The table joins a customer's tool plate to the slider of a strip-sealed slide. Datum: carriage middle x = y = 0; heights from the base's underside.
- Slider: top at z = 46.5, 22 wide, 64 long. M4 threads at (±7.5, ±13); 3 mm dowels at (0, ±18), standing 2.5 mm proud; grease holes at (±8.5, 0).
- Body top: z = 46.
- Dust strip: 32 wide, passes lengthwise over the slider with its underside at z = 51.5. Ramps 21 wide start at y = ±22 and lift it.
- Tool plate: seat at z = 58; M4 at (±21, ±25), 3 mm pins at (±21, 0).
- Carriage cover: top at z = 57.5, M2 screws at (±21, ±12.5), bosses resting at z = 54.5; side windows 23.4 long, up to z = 52.3.
- Right side: a sensor flag, M2.5 at y = ±7.5, z = 49, seat x = 27. Both sides: M3 grease nipple at y = 0, z = 49.
- Load: 15 kg; in an end-stop impact 1.27 kN, 40 mm above the seat.
- Quantity: 1,200 a year.

The strip has to pass between slider and tool plate, so the table is a low bridge turned upside down: a floor under the strip and a rail on each side. I mill it from 6061-T6.

The channel is 33 wide and its floor lies at z = 51, 0.5 mm under the strip. That leaves 4.5 mm of floor, which carries the impact in twist. The floor is 43 mm long; beyond it the channel is open right through for the ramps.

Six pads, 7 x 13 mm, rise to z = 58 through the cover and carry the tool plate's holes. Countersunk M4 screws stay below the strip. One dowel has a round hole and the other a slot 0.6 mm longer than wide, so hole spacing can't jam them. Bosses 22 mm long reach out to x = ±27 through the cover's windows for flag and nipples. From each nipple, 2 mm drillings lead grease down to the slider.

CAD program (CadQuery, mm):

```python
"""Table."""

import cadquery as cq

RETURN_X = 8.5
SLIDER_TOP = 46.5
PAD_X, PAD_PITCH, PAD_L, PAD_W, PAD_Z = 21, 25, 13, 7, 58
PAD_PIN_D, PAD_PIN_DEPTH = 3, 6
TABLE_L, TABLE_SHOULDER, TABLE_FLOOR, FLOOR_L, CHANNEL_W = 66, 54.5, 51, 43, 33
BOSS_X, BOSS_L, BOSS_Z, PORT_Z, FLAG_SCREW_Y = 27, 22, 52, 49, 7.5
TABLE_SCREWS = [(sx * 7.5, sy * 13) for sx in (-1, 1) for sy in (-1, 1)]
TABLE_DOWELS = [(0, -18), (0, 18)]
DOWEL_SLOT = 0.6  # the far dowel lies in a slot of the table, so much longer than wide
PADS = [(side * PAD_X, k * PAD_PITCH) for side in (-1, 1) for k in (-1, 0, 1)]
HOOD_SCREWS = [(side * PAD_X, k * PAD_PITCH / 2) for side in (-1, 1) for k in (-1, 1)]
PITCH = {2: 0.4, 2.5: 0.45, 3: 0.5, 4: 0.7, 5: 0.8}
TAP_DRILL = {2: 1.6, 2.5: 2.05, 3: 2.5, 4: 3.3, 5: 4.2}
CLEAR = {2: 2.2, 2.5: 2.9, 3: 3.4, 4: 4.5}
SINK = 2.24  # ISO 10642: the head's diameter over the thread's
ON = (True, True, False)


def level(z):
    return cq.Workplane("XY", origin=(0, 0, z))


def drilled_for(m, depth):
    """How deep the tap drill goes under a blind thread."""
    return depth + 2 * PITCH[m]


def tapped(part, face, spots, m, depth):
    return (
        part.copyWorkplane(face)
        .pushPoints(spots)
        .hole(m, depth)
        .pushPoints(spots)
        .hole(TAP_DRILL[m], drilled_for(m, depth))
    )


TABLE_W, TABLE_CORNER, FLOOR_CORNER = 2 * PAD_X + PAD_W, 1, 3
HOOD_TAP, FLAG_TAP, NIPPLE_L, PORT_D, TABLE_DOWEL_SEAT = 4.8, 5, 4, 2, 3.2

boss = level(SLIDER_TOP).box(2 * BOSS_X, BOSS_L, BOSS_Z - SLIDER_TOP, centered=ON)
pads = level(TABLE_SHOULDER).pushPoints(PADS).rect(PAD_W, PAD_L).extrude(PAD_Z - TABLE_SHOULDER)
# the strip's channel
channel = level(TABLE_FLOOR).box(CHANNEL_W, TABLE_L, PAD_Z, centered=ON)
# room for the deflectors
deflector_room = (
    level(SLIDER_TOP)
    .pushPoints([(0, k * (FLOOR_L + TABLE_L) / 2) for k in (-1, 1)])
    .rect(CHANNEL_W, TABLE_L)
    .extrude(PAD_Z)
    .edges("|Z")
    .fillet(FLOOR_CORNER)
)

table = (
    level(SLIDER_TOP)
    .box(TABLE_W, TABLE_L, TABLE_SHOULDER - SLIDER_TOP, centered=ON)
    .edges("|Z")
    .fillet(TABLE_CORNER)
    .union(boss)
    .union(pads)
    .cut(channel)
    .cut(deflector_room)
)

table = (
    table.copyWorkplane(level(PAD_Z))
    .pushPoints([(x, y) for x, y in PADS if y])
    .hole(4, PAD_Z - SLIDER_TOP)
    .pushPoints([(x, y) for x, y in PADS if not y])
    .hole(PAD_PIN_D, PAD_PIN_DEPTH)
)
table = tapped(table, level(TABLE_SHOULDER), HOOD_SCREWS, 2, HOOD_TAP)
table = (
    table.copyWorkplane(level(TABLE_FLOOR))
    .pushPoints(TABLE_SCREWS)
    .cskHole(CLEAR[4], 4 * SINK, 90, TABLE_FLOOR - SLIDER_TOP)
)

# hole and slot are stepped, so that no dowel can rise against the strip
table = (
    table.copyWorkplane(level(SLIDER_TOP))
    .pushPoints(TABLE_DOWELS[:1])
    .circle(3 / 2)
    .cutBlind(TABLE_DOWEL_SEAT)
    .pushPoints(TABLE_DOWELS[1:])
    .slot2D(DOWEL_SLOT + 3, 3, 90)
    .cutBlind(TABLE_DOWEL_SEAT)
    .pushPoints(TABLE_DOWELS)
    .circle(PORT_D / 2)
    .cutBlind(TABLE_FLOOR - SLIDER_TOP)
)

for side in (-1, 1):
    face = cq.Workplane(cq.Plane((side * BOSS_X, 0, PORT_Z), (0, 1, 0), (side, 0, 0)))
    table = tapped(table, face, [(k * FLAG_SCREW_Y, 0) for k in (-1, 1)], 2.5, FLAG_TAP)
    table = tapped(table, face, [(0, 0)], 3, NIPPLE_L + 1)
    table = table.pushPoints([(0, 0)]).hole(PORT_D, BOSS_X - RETURN_X + 0.5)
    table = (
        table.copyWorkplane(level(SLIDER_TOP))
        .pushPoints([(side * RETURN_X, 0)])
        .circle(PORT_D / 2)
        .cutBlind(PORT_Z - SLIDER_TOP)
    )

result = table
```
